When a coffee kiosk has no power, an attendant opens its locks by hand with four cable pulls just inside a rear door. The pulls have M10 threads 14 mm long, knobs 26 mm across and lock nuts 5 mm thick, and this part holds them in a row below a horizontal steel hollow section 40 mm wide and 30 mm high. Each may be pulled toward the door with 150 N, one at a time, by a gloved hand; 60 of these holders are needed a year.

Four knobs of 26 mm need finger room, so I space them 50 mm apart, which leaves 24 between them. That gives a flat plate 210 × 50 mm with four 10.5 mm holes along its middle.

It is 3 mm S235, cut by laser. Its long upper edge is welded under the hollow section, so it needs no fold and no screws. Plate and lock nut together take 8 of the pull's 14 mm of thread.

A pull of 150 N acts 25 mm below the weld. If only a 50 mm width of plate resists, the stress is 150 × 25 / (50 × 3² / 6) = 50 MPa. The two lower corners, which hang free near the hand, are rounded to 8 mm. The plate is powder coated with the frame.

CAD program (CadQuery, mm):

```python
"""Release plate."""

import cadquery as cq

PULL_XS = [-720 + 50 * k for k in range(4)]
PULL_THREAD = 10
PULL_PLATE, PULL_PLATE_T = (210, 50), 3


def mid(pair):
    return (pair[0] + pair[1]) / 2


def make_release_plate():
    """The origin is the middle of the face toward the door, on the knobs' side, and z looks away from the door. The edge at y = 25 is welded under the hollow section."""
    w, h = PULL_PLATE
    plate = (
        cq.Workplane("XY")
        .box(w, h, PULL_PLATE_T, centered=(True, True, False))
        .edges("|Z and <Y")
        .fillet(8)
    )
    holes = (
        cq.Workplane("XY")
        .pushPoints([(x - mid(PULL_XS[::3]), 0) for x in PULL_XS])
        .circle((PULL_THREAD + 0.5) / 2)
        .extrude(PULL_PLATE_T)
    )
    return plate.cut(holes)


result = make_release_plate()
```
